An aluminium clamp is screwed onto the painted plastic cover of a blood separator. This part goes between the two. It must keep spills out of the holes beneath the clamp and spare the paint.

Datum: the centre of the clamp's underside; x across, y along.

- Clamp: underside 60 × 100, with an open window of 16 × 48 in its middle.
- Cover: painted ABS, 2.4 thick, with a level pocket 93 × 210 from x −49 to 44 and y −153 to 57. Its holes are 5.5 across for the screws and 4.4 for the pins.
- Two M4 screws pass at x 0, y ±32, each with about 500 N of preload.
- Two 4 mm locating pins pass at x 20, y ±24.
- The screws' grip leaves up to 2 mm for this part.
- Blood, alcohol and dilute bleach reach its edges.
- It should not be possible to fit it wrongly.
- 100 a year.

A soft sheet, glued to the cover and squeezed by the screws, can do both jobs. I use 1 mm EPDM, which stands bleach and alcohol, and cut it by laser, so it needs no tool.

The two screws press with 1,000 N on about 5,000 mm² of contact, or 0.2 MPa on average. But the cover is thin plastic, so the squeeze stays within about 15 mm of each screw. It closes the sheet round the screws without crushing it, and hardly reaches the pins, 21.5 mm away.

The clamp needs four holes, but the pad has six: two for the screws, 5.5 across, and four at x ±20, y ±24 for the pins, 3.5 across. The pattern is symmetrical both ways, so the pad fits either way round and either face up. The two spare holes lie under solid metal.

As the squeeze hardly reaches the pins, the rubber itself must grip them. Holes of 5.5 mm, like the screws', would be 1.5 mm wider than the pins, and a spill that creeps under the clamp could run down them. At 3.5 mm they are 0.5 mm narrower, and stretch by 14% to close round the pins. Put the pad on the pins first, so that they line it up as it is glued to the cover.

The outline is 62 × 98 with 3 mm corners.

The part in CadQuery (millimetres):

```python
"""Clamp pad. z = 0 is its underside, on the cover; the clamp's underside lies at z = 1."""

import cadquery as cq

SIDES = (1, -1)
COVER_HOLE = 5.5  # as wide as the cover's holes for the screws
PIN_HOLE = 3.5  # the rubber grips the 4 mm pins, and so seals them
CLAMP = (60, 100, 30)
PAD_T = 1
CLAMP_SCREWS = [(0, s * 32) for s in SIDES]
CLAMP_PINS = [(20, s * 24) for s in SIDES]

pad = (
    cq.Workplane("XY")
    .rect(CLAMP[0] + 2, CLAMP[1] - 2)
    .extrude(PAD_T)
    .edges("|Z")
    .fillet(3)
)
pad = (
    pad.cut(cq.Workplane("XY").pushPoints(CLAMP_SCREWS).circle(COVER_HOLE / 2).extrude(PAD_T))
    .cut(
        cq.Workplane("XY")
        .pushPoints([(s * x, y) for s in SIDES for x, y in CLAMP_PINS])  # it fits either way round
        .circle(PIN_HOLE / 2)
        .extrude(PAD_T)
    )
)

result = pad
```
